This plate sits on the front of the thigh, just above the knee, and passes the push of a walking aid's leg tube to a strap. Its datum is the 2.5 mm pin on which it tilts, lying across the thigh. The tube's lug on that pin is 9 mm wide and rounded at a 3 mm radius; the tube, 15 mm across, has its back face 2.1 mm ahead of the pin and runs up the thigh from 17 mm below the pin. Beside the plate it has two wings, swept back 27 degrees, which reach 20 mm to each side; at their tips their backs are 2.7 mm ahead of the pin. The plate must tilt 15 degrees each way and then stop against the tube. A 25 mm strap, 2 mm thick, goes round a thigh of about 140 mm diameter and folds back on itself at each side, and a foam pad 38 by 24 is stuck on behind. The load is 7 N in walking and 13 N at worst, over clothing and in sweat. Make 40,000 a year.

With 13 N at worst, comfort and tilt decide the shape. I mould it in glass-filled nylon, 3 mm thick, with two ears swept back 27 degrees to follow the thigh.

The plate's front face lies 1.7 mm behind the pin, which leaves 3.8 mm to the tube. The middle is 30.6 mm high, so at 15 degrees its rounded edge meets the tube and stops the tilt. A window 9.4 mm wide lets the tube's lug through, with a lug of the plate on each side. The pin hole is drilled through both in one pass, which keeps them in line, and the pin is held in the plate.

The ears are 35 mm high and reach 41 mm to each side. They start 20.6 mm out, just past the tips of the tube's wings, so that they clear them when the plate tilts. Their slots are 27 mm high for the 25 mm strap and 10 wide, so that a folded end can be threaded. The front rims are rounded to 1 mm.

CAD program (CadQuery, mm):

```python
"""Cuff plate. moulded: as it leaves the mould, with no pin hole."""

import math
import cadquery as cq

CUFF_TILT = 15
DRAFT = 1
CROSS_PIN_D = 2.5
SLEEVE_D = 15
WING_SWEEP = 27
CUFF_PIVOT = (-9.6, 17)
CUFF_LUG_R = 3
SLEEVE_LUG_W = 9
CUFF_LUG_W = 3.3
CUFF_T, CUFF_FACE, CUFF_KNEE, CUFF_BEND_R = 3, -1.7, 24, 14
EAR_IN, EAR_OUT, EAR_H, EAR_SLOT, EAR_EDGE = 20.6, 41, 35, (24, 34), 1
STRAP_W = 25
BRIDGE_HALF = EAR_EDGE + (-CUFF_PIVOT[0] - SLEEVE_D / 2 - EAR_EDGE - (CUFF_FACE - EAR_EDGE) * math.cos(math.radians(CUFF_TILT))) / math.sin(math.radians(CUFF_TILT))  # its round edges stop the tilt


def rounded(points):
    """A closed outline through corners (x, y, radius)."""
    corners = [cq.Vector(x, y) for x, y, _ in points]
    face = cq.Face.makeFromWires(cq.Wire.makePolygon(corners, close=True))
    for corner, (_, _, radius) in zip(corners, points):
        if radius:
            vertex = min(face.Vertices(), key=lambda v: (v.Center() - corner).Length)
            face = face.fillet2D(radius, [vertex])
    return face.outerWire()


def box_outline(x0, x1, y0, y1, radius=0.0):
    return rounded([(x0, y0, radius), (x1, y0, radius), (x1, y1, radius), (x0, y1, radius)])


def both_halves(points):
    return points + [(x, -y, r) for x, y, r in reversed(points)]


def drawn(outline, back, front, taper=DRAFT):
    """A prism along x about that outline at x = -5, which narrows toward +x by the taper."""
    grow = math.tan(math.radians(taper))
    ends = [outline.offset2D(-z * grow, "intersection")[0].moved(cq.Location((0, 0, z))) for z in (-back, front)]
    return cq.Solid.makeLoft(ends, True).moved(cq.Workplane("YZ", origin=(-5, 0, 0)).plane.location)


def cuff_side(x, knee, radius):
    """One side of the bent wall, from the tip of the left ear to that of the right."""
    tip = EAR_OUT + 5
    return both_halves([(x - (tip - knee) * math.tan(math.radians(WING_SWEEP)), tip, 0), (x, knee, radius)])


def cuff_outline():
    """The plan of the bent wall."""
    skew = CUFF_T / 2 * math.tan(math.radians(WING_SWEEP / 2))
    back = cuff_side(CUFF_FACE - CUFF_T, CUFF_KNEE - skew, CUFF_BEND_R - CUFF_T / 2)
    front = cuff_side(CUFF_FACE, CUFF_KNEE + skew, CUFF_BEND_R + CUFF_T / 2)
    return rounded(back + front[::-1])


def cuff_openings():
    slots = [box_outline(*sorted(k * y for y in EAR_SLOT), -STRAP_W / 2 - 1, STRAP_W / 2 + 1, 2) for k in (1, -1)]
    window = box_outline(-SLEEVE_LUG_W / 2 - 0.2, SLEEVE_LUG_W / 2 + 0.2, -CUFF_LUG_R - 1, CUFF_LUG_R + 1, 0.5)
    return [drawn(outline, 10, 10, -DRAFT) for outline in slots + [window]]


moulded = False

ear = [(EAR_IN, BRIDGE_HALF, 1), (EAR_IN + 0.6, EAR_H / 2, 1.5), (EAR_OUT, EAR_H / 2, 9)]
half = [(y, -z, r) for y, z, r in ear] + ear[::-1]
plate = (
    cq.Workplane("XY")
    .add(cuff_outline())
    .toPending()
    .extrude(EAR_H, both=True)
    .intersect(drawn(rounded(half + [(-y, -z, r) for y, z, r in half]), 12, 6))
)

# the rim of the front, without the lines where its flats meet the bends
plate = (
    plate.faces()
    .filter(lambda f: f.normalAt().x > 0.5)
    .edges("(not |Z) or >Y or <Y")
    .fillet(EAR_EDGE)
)

# lugs for the pin
root = CUFF_FACE - 1
lean = math.asin(0.3 / -root)
nose_x, nose_z = CUFF_LUG_R * math.sin(lean), CUFF_LUG_R * math.cos(lean)
root_z = nose_z + (nose_x - root) * math.tan(lean)
edge = SLEEVE_LUG_W / 2 + CUFF_LUG_W
lugs = (
    cq.Workplane("XZ")
    .moveTo(root, -root_z)
    .lineTo(nose_x, -nose_z)
    .threePointArc((CUFF_LUG_R, 0), (nose_x, nose_z))
    .lineTo(root, root_z)
    .close()
    .extrude(EAR_IN, both=True)
)
lug_plan = (
    cq.Workplane("XY")
    .polyline([(root, -edge - 0.3), (4, -edge - 0.15), (4, edge + 0.15), (root, edge + 0.3)])
    .close()
    .extrude(EAR_H, both=True)
)
plate = plate.union(lugs.intersect(lug_plan))

for opening in cuff_openings():
    plate = plate.cut(opening)
if not moulded:
    plate = plate.cut(cq.Workplane("XZ").circle(CROSS_PIN_D / 2).extrude(EAR_IN, both=True))

result = plate
```
